One jaw of a small gripper slides 3 mm, pushed by a lever with up to 106 N, and holds a finger that may take all of it, 20 mm below its face. With x outward from the inner face, y from the middle and z up from the finger face, in mm: it carries 3.96 guide rods at y -17.5 and 9, z 9.5, and lets others pass at y 17.5, -9 and 0; the lever's 3.98 round heads, 8.6 wide over the fork, reach down to z 11 at x 4; the finger has M4 screws at x 12, y ±6 and 3 dowels at x 3.5, y ±13.25; M4 stop and switch screws enter the outer face at y ±13.5, z 4. The housing leaves x 19.75 and z 14.5, and is 45 wide; 500 a year.

Fingers are changed often and the lever rubs on one spot, so I mill the jaw from pre-hardened 42CrMo4 and induction-harden only the lever's flanks, which are then ground.

The block is 19.5 × 45 × 14.2 mm, 0.3 mm under the housing. Its own rods sit in 4 mm holes, held by M3 set screws from the finger face. The passing rods get 4.3 mm holes.

The lever's pocket is 4 mm wide, 4 mm deep and 12 mm long. With 1.6 mm corners it keeps 8.8 mm of straight flank, enough for the 8.6 mm fork. The wall toward the inner face is 2 mm thick. Its root is weakened by the middle rod's hole, and at 106 N it sees about 106 × 3 / 5.1 = 62 MPa.

The stop and switch screws have M4 threads 10.5 mm deep, each crossed by an M3 lock screw from the side, so a setting holds.

CAD program (build123d, mm):

```python
"""Lever jaw."""

import math
from build123d import *

PITCH = {2: 0.4, 2.5: 0.45, 3: 0.5, 4: 0.7, 5: 0.8}
DRILL_POINT = 140
EDGE = 0.4
LEAD_IN = 0.3
MOUTH = 0.2
REAM_STOCK, REAM_ROOM = 0.1, 0.5  # the drilling under a reamed hole is so much smaller and deeper
BODY_W = 45
SIDE = BODY_W / 2
JAW_L = 19.5
JAW_H = 14.2
STOP_Y = 13.5
STOP_Z = 4
LOCK_X = 16.2
STOP_THREAD = 10.5
LOCK_THREAD = 8
LOCK_DEPTH = SIDE - STOP_Y
ROD_SCREW_X = 4.5
ROD_SCREW_THREAD = 8.8
FINGER_X, FINGER_SCREWS, FINGER_THREAD = 12, 12, 5.3  # M4 finger threads
DOWEL_X, DOWELS, DOWEL_D, DOWEL_DEPTH = 3.5, 26.5, 3, 4.5  # holes for ISO 2338 finger dowels
GUIDE_Z, GUIDE_OUTER, GUIDE_INNER = 9.5, 17.5, 9
OWN_RODS = (-GUIDE_OUTER, GUIDE_INNER)
GUIDE_HOLE = 4
PASS = 0.3  # room round a rod that only passes
LEVER_SEAT = 4  # H6 between the flanks; the lever's heads are h6
POCKET_X, POCKET_L, POCKET_DEPTH, POCKET_R = 4, 12, 4, 1.6
PUSH_HOLE = 4


def along_x(x, y, z, way=1):
    """A place whose own z points along x."""
    return Location((x, y, z), (0, 90 * way, 0))


def along_y(x, y, z, way=1):
    """A place whose own z points along y."""
    return Location((x, y, z), (-90 * way, 0, 0))


def under(x, y, z=0):
    """A place whose own z points down."""
    return Location((x, y, z), (180, 0, 0))


def half_section(*points):
    """A sketch of (radius, z) points, to revolve about z."""
    with BuildSketch(Plane.XZ) as section:
        with BuildLine():
            Polyline(*points, close=True)
        make_face()
    return section.sketch


def point_of(d):
    """Length of a drill's point."""
    return d / 2 / math.tan(math.radians(DRILL_POINT / 2))


def core_of(m, depth):
    """Diameter and depth of the tap drill under a thread of that depth."""
    return round(m - PITCH[m], 2), round(depth + 2 * PITCH[m], 1)


def hole(d, depth, mouth=0.0, drill=None):
    """A hole from z = 0 downward with a chamfered mouth; drill: diameter and depth of the drilling that runs on below it."""
    wall = [(0, 0), (d / 2 + mouth, 0), *([(d / 2, -mouth)] if mouth else []), (d / 2, -depth)]
    floor = [(drill[0] / 2, -depth), (drill[0] / 2, -drill[1]), (0, -drill[1] - point_of(drill[0]))] if drill else [(0, -depth)]
    with BuildPart() as room:
        revolve(half_section(*dict.fromkeys(wall + floor)), Axis.Z)
    return room.part


def tapped(m, depth, drilled=None):
    """A blind metric thread."""
    core, core_depth = core_of(m, depth)
    return hole(m, depth, MOUTH, (core, drilled or core_depth))


def cut(room, *places):
    """Takes the room out of the piece being built, at each place."""
    with Locations(*places):
        add(room, mode=Mode.SUBTRACT)


def block(length, width, height):
    """A block on z = 0 with all its edges broken."""
    with BuildPart() as blank:
        with BuildSketch() as plan:
            Rectangle(length, width)
            chamfer(plan.vertices(), EDGE)
        extrude(amount=height)
        levels = blank.edges().group_by(Axis.Z)
        chamfer(levels[0] + levels[-1], EDGE)
    return blank.part


def jaw():
    """The jaw before the middle rod's way and the lever's pocket are cut. The inner face is x = 0 and the finger face z = 0."""
    with BuildPart() as part:
        with Locations((JAW_L / 2, 0, 0)):
            add(block(JAW_L, BODY_W, JAW_H))
        # Rod holes, with a lead-in at both faces
        for x, way in ((0, -1), (JAW_L, 1)):
            cut(hole(GUIDE_HOLE, JAW_L / 2, LEAD_IN), *[along_x(x, y, GUIDE_Z, way) for y in OWN_RODS])
            cut(hole(GUIDE_HOLE + PASS, JAW_L / 2, LEAD_IN), *[along_x(x, -y, GUIDE_Z, way) for y in OWN_RODS])
        # Threads for stop screw and switch screw, each with its lock screw from the side
        for s in (1, -1):
            cut(tapped(4, STOP_THREAD), along_x(JAW_L, s * STOP_Y, STOP_Z))
            cut(tapped(3, LOCK_THREAD, LOCK_DEPTH), along_y(LOCK_X, s * SIDE, STOP_Z, s))
        # Finger face: set screws of the rods, finger threads and dowel holes
        cut(tapped(3, ROD_SCREW_THREAD), *[under(ROD_SCREW_X, y) for y in OWN_RODS])
        cut(tapped(4, FINGER_THREAD), *[under(FINGER_X, s * FINGER_SCREWS / 2) for s in (1, -1)])
        cut(hole(DOWEL_D, DOWEL_DEPTH, LEAD_IN, (DOWEL_D - REAM_STOCK, DOWEL_DEPTH + REAM_ROOM)), *[under(DOWEL_X, s * DOWELS / 2) for s in (1, -1)])
    return part.part


with BuildPart() as part:
    add(jaw())
    # Way for the middle rod, and pocket for the lever's lower fork
    cut(hole(PUSH_HOLE + PASS, JAW_L / 2, LEAD_IN), along_x(0, 0, GUIDE_Z, -1), along_x(JAW_L, 0, GUIDE_Z))
    with BuildSketch(Plane.XY.offset(JAW_H)):
        with Locations((POCKET_X, 0)):
            RectangleRounded(LEVER_SEAT, POCKET_L, POCKET_R)
    extrude(amount=-POCKET_DEPTH, mode=Mode.SUBTRACT)
    mouth = part.faces().sort_by(Axis.Z)[-1].inner_wires()[0]
    chamfer(mouth.edges(), EDGE)

result = part.part
```
